- Middle piece of a hoist's upper-limit lever: joins a rod loop, lifted by the rising hook's disc, to a paddle that presses a switch.
- Datum: pivot axis and the lever's mid-plane; lengths run toward the drum, with the lever level.
- Pivot: M6 bolt through a fixed lug 12 mm wide, with a spacer 9.1 mm long and 6.3 mm in bore on each side.
- The lug's underside lies 6 mm below the pivot and ends at −49 mm. At rest, the lever leans on that edge, drum end 5° down.
- Loop: 6.35 mm rod, crossing underneath at 13 mm.
- Paddle: underneath, two M4 screws at −31 and −47.5 mm, 10.5 mm to the front; it turns upward at −62 mm.
- Return spring: hooks in at −56 mm, 11.7 mm to the front.
- Worst load: 36 N up on the loop at 145 mm, held by the switch 40 mm above the pivot with 36 × 145 / 40 = 130 N.
- Splashing water; 30,000 a year.

Everything meets on one flat plate with two upturned ears, so the bracket is a progressive-die stamping of 2.66 mm S355, zinc plated after the loop is welded on.

The ears stand 30.7 mm apart inside, which leaves 0.4 mm of play over lug and spacers. Their holes are 6.3 mm.

The plate's top lies 10.2 mm below the pivot. That is 4.2 mm under the lug, and over 49 mm it gives the 5° of droop, so no separate stop is needed.

At the drum end the plate runs to 19 mm, nearly 3 mm past the rod, which leaves an edge to weld along. At the other end it stops at 60.5 mm, short of the paddle's upright.

Slots beside each ear let it fold without tearing the plate. They leave 26 mm of width, the weakest section. The switch's 130 N acts 51.6 mm above it: 130 × 51.6 / (26 × 2.66² / 6) = 219 MPa, under the steel's 355.

The part in FreeCAD (millimetres):

```python
"""Lever bracket. Plate with two ears; origin on the pivot."""

from math import cos, radians, sin

import FreeCAD as App
import Part
from FreeCAD import Vector

CASE_X = 263
TIE_R = 76.5
TIE_ANGLE = 49.5
PIVOT_X = 312
LEVER_Y = -38
LEVER_TILT = 5
LUG_R = 6
BRACKET_SHEET, BRACKET_WIDTH, BRACKET_ENDS, EAR_R = 2.66, 36, (-60.5, 19), 7
PADDLE_HOLE_D, SPRING_EYE_D, SPACER = 4.5, 3, (6.3, 9.525)
BRACKET_FLOOR = -(PIVOT_X - CASE_X) * sin(radians(LEVER_TILT)) - LUG_R * cos(radians(LEVER_TILT))
BRACKET_SOLE = BRACKET_FLOOR - BRACKET_SHEET
PADDLE_SCREWS = [(-31, -10.5), (-47.5, -10.5)]
LEVER_SPRING_Y = -TIE_R * cos(radians(TIE_ANGLE))
LEVER_SPRING_EYE = (-56, LEVER_SPRING_Y - LEVER_Y)


def lever_bracket_fold():
    """The U of bent sheet, with its bends along X."""
    half, inside = BRACKET_WIDTH / 2, 2.2
    fold = Part.makeBox(2 * EAR_R, BRACKET_WIDTH, EAR_R - BRACKET_SOLE, Vector(-EAR_R, -half, BRACKET_SOLE))
    fold = fold.cut(Part.makeBox(2 * EAR_R, BRACKET_WIDTH - 2 * BRACKET_SHEET, EAR_R - BRACKET_FLOOR,
                                 Vector(-EAR_R, -half + BRACKET_SHEET, BRACKET_FLOOR)))
    for z, radius in [(BRACKET_SOLE, inside + BRACKET_SHEET), (BRACKET_FLOOR, inside)]:
        bends = [e for e in fold.Edges if abs(e.CenterOfMass.x) < 0.01 and abs(e.CenterOfMass.z - z) < 0.01]
        fold = fold.makeFillet(radius, bends)
    return fold


def bracket_plate():
    """The bracket's flat, with a relief beside each ear."""
    (tail, nose), half, notch = BRACKET_ENDS, BRACKET_WIDTH / 2, EAR_R + 3
    edge = [(tail, half), (-notch, half), (-notch, half - 5), (notch, half - 5), (notch, half), (nose, half)]
    corners = [(x, -y) for x, y in edge] + edge[::-1]
    points = [Vector(x, y, BRACKET_SOLE) for x, y in corners]
    plate = Part.Face(Part.makePolygon(points + points[:1])).extrude(Vector(0, 0, BRACKET_SHEET))
    for y, radius in [(half, 1.5), (half - 5, 1)]:
        uprights = [e for e in plate.Edges
                    if e.BoundBox.ZLength > BRACKET_SHEET / 2 and abs(abs(e.CenterOfMass.y) - y) < 0.01]
        plate = plate.makeFillet(radius, uprights)
    return plate


def bracket_ears():
    ears = lever_bracket_fold()
    tips = [e for e in ears.Edges
            if abs(e.CenterOfMass.z - EAR_R) < 0.01 and abs(abs(e.CenterOfMass.x) - EAR_R) < 0.01]
    ears = ears.makeFillet(EAR_R - 0.5, tips)
    return ears.cut(Part.makeCylinder(SPACER[0] / 2, 2 * BRACKET_WIDTH, Vector(0, -BRACKET_WIDTH, 0), Vector(0, 1, 0)))


bracket = bracket_ears().fuse(bracket_plate()).removeSplitter()
for d, spots in [(PADDLE_HOLE_D, PADDLE_SCREWS), (SPRING_EYE_D, [LEVER_SPRING_EYE])]:
    for x, y in spots:
        bracket = bracket.cut(Part.makeCylinder(d / 2, BRACKET_SHEET, Vector(x, y, BRACKET_SOLE)))

result = bracket
Part.show(result)
```
